The triac that controls our milling motor's speed gives off about 5 W (4.9 A at roughly 1 V) and needs a heat sink. Cooling air enters through louvres beside it, carrying some dust and chips.

All positions are from the centre of the triac's M3 screw, on the mounting face. The triac's insulated back is 10.2 mm wide and reaches from 12.5 mm above to 2.9 mm below that point. The circuit board's underside is 16.5 mm above. Potting resin will fill the space under the board down to 11.5 mm above the screw. The enclosure's curved wall lies about 17 mm below.

Toward the rear there is a speed dial, 30 mm across, at the screw's height. Its centre lies 24.5 mm behind the screw and 6.7 mm out from the mounting face, on the triac's side. Plan for 20,000 sinks a year.

A flat plate would run into the enclosure about 17 mm below the screw, so I fold the rest of the cooling surface inward under the triac. The result is an L, stamped and bent from 1.5 mm aluminium 5052-H32. This conducts well and takes the 1.5 mm inside bend.

The upright leg is 28 mm high and the foot 20 mm long. At 18 mm wide, the part outside the resin has about 15 cm² of surface, counting both faces. Whether that keeps the triac cool enough in the motor's airflow is to be tested.

The leg's top stands 15.5 mm above the screw. That puts 4 mm of it in the resin, which holds the sink without a bracket, and leaves 1 mm to the board. The width also leaves 2 mm to the speed dial.

The triac lies flat against the leg, over a 3.2 mm hole for its M3 screw. Because its back is insulated, no separate insulating sheet is needed.

CAD program (build123d, mm):

```python
"""Heat sink. The origin is on the motor spindle's axis, at the front face of the motor's collar; x runs to the rear and z up.
The centre of the triac's screw on the mounting face is at (194, 12.7, -9.5), and the triac lies on the -y side of that face."""

from build123d import *

CUT, KEEP = Mode.SUBTRACT, Mode.INTERSECT
TRIAC_AT = (194, 10)
SINK_Y = 12.7
SINK_SCREW_Z = -9.5
SINK_HOLE = 3.2
SINK_T, SINK_L, SINK_TOP, SINK_BOTTOM, SINK_FOOT = 1.5, 18, 6, -22, 20


def across(x):
    """Sketch plane square to the spindle, in (y, z)."""
    return Plane.YZ.offset(x)


def side(height):
    """Sketch plane in (x, z), at this distance from the spindle's axis toward -y."""
    return Plane.XZ.offset(height)


with BuildPart() as sink:
    with BuildSketch(across(TRIAC_AT[0])):
        with Locations((SINK_Y + SINK_T, SINK_BOTTOM)):
            RectangleRounded(80, 80, 2 * SINK_T, align=(Align.MAX, Align.MIN))
            Rectangle(SINK_FOOT, SINK_TOP - SINK_BOTTOM, align=(Align.MAX, Align.MIN), mode=KEEP)
        with Locations((SINK_Y, SINK_BOTTOM + SINK_T)):
            RectangleRounded(80, 80, SINK_T, align=(Align.MAX, Align.MIN), mode=CUT)
    extrude(amount=SINK_L / 2, both=True)
    with BuildSketch(side(-SINK_Y)):
        with Locations((TRIAC_AT[0], SINK_SCREW_Z)):
            Circle(SINK_HOLE / 2)
    extrude(amount=-SINK_T, mode=CUT)

result = sink.part
```
